- Three posts hold a shelf, with the heated jacket on it, inside a vacuum chamber for coating powder.
- Datum: the chamber's aluminium floor, which has an M5 thread 10 mm deep for each post.
- The shelf's underside is 89 mm above the floor. An M5 countersunk screw comes down through the shelf and reaches 9 mm below that underside.
- Shelf and jacket weigh about 4 kg together.
- Take the shelf as 300 °C at worst. The floor must stay below 80 °C.
- The chamber is pumped below 0.01 mbar, so no pocket of gas may stay shut in. Trimethylaluminium and water vapour reach every surface.
- The posts are fitted and removed by hand through the chamber's door.
- 90 a year.

Gas caught under a screw leaks out for hours and spoils the base pressure, and this post has a blind thread at each end. A 1.5 mm bore runs up through the lower stud to a 3 mm cross hole 5 mm above the floor. The upper thread's core runs on to a second cross hole. Both threads are thus open to the chamber, and a rod through either hole tightens the post.

The post is 10 mm across and 89 mm long above its stud. In 316L it passes 16 W/m K x 0.0000785 m² x 220 K/0.089 m = 3 W to the floor; aluminium would pass about ten times that. The steel also withstands the precursors.

The M5 stud is 8 mm long and stops short of the thread's end in the floor. A relief 2 mm long behind its thread lets the shoulder seat flat.

All of it is turned and drilled from bright bar, then passivated.

The model, in OpenSCAD:

```openscad
// Shelf post.

$fn = 96;
eps = 0.01;

SHELF_Z = -10;
SHELF_T = 16;
ROOM = [200, 230];
ROOM_TAP_L = 12;
POST_STUD_L = 8;
POST_VENT_D = 1.5;
SHELF_POST_D = 10;
TAP_D = 5;
TAP_DRILL = 4.2;

SHELF_POST_L = SHELF_Z - SHELF_T + ROOM[1] / 2;
POST_RELIEF = [3.8, 2];  // diameter, length
POST_VENTS = [5, SHELF_POST_L - 16];
POST_CROSS_D = 3;

tip = -POST_STUD_L;
r = SHELF_POST_D / 2;

module disc(d, z0, z1) {
    translate([0, 0, z0])
        cylinder(d = d, h = z1 - z0);
}

module post() {
    difference() {
        rotate_extrude()
            polygon([
                [0, tip],
                [1.9, tip],
                [2.5, tip + 0.6],
                [2.5, -POST_RELIEF[1]],
                [POST_RELIEF[0] / 2, -POST_RELIEF[1]],
                [POST_RELIEF[0] / 2, 0],
                [r, 0],
                [r, SHELF_POST_L],
                [0, SHELF_POST_L]
            ]);

        // blind thread, its core hole running on into the upper vent
        disc(TAP_D, SHELF_POST_L - ROOM_TAP_L, SHELF_POST_L + eps);
        disc(POST_VENT_D, tip - eps, POST_VENTS[0]);
        disc(TAP_DRILL, POST_VENTS[1] - 2, SHELF_POST_L + eps);

        // vent both threads, and take a tommy bar
        for (z = POST_VENTS)
            translate([0, 0, z])
                rotate([0, 90, 0])
                    cylinder(d = POST_CROSS_D, h = SHELF_POST_D + 2 * eps, center = true);
    }
}

post();
```
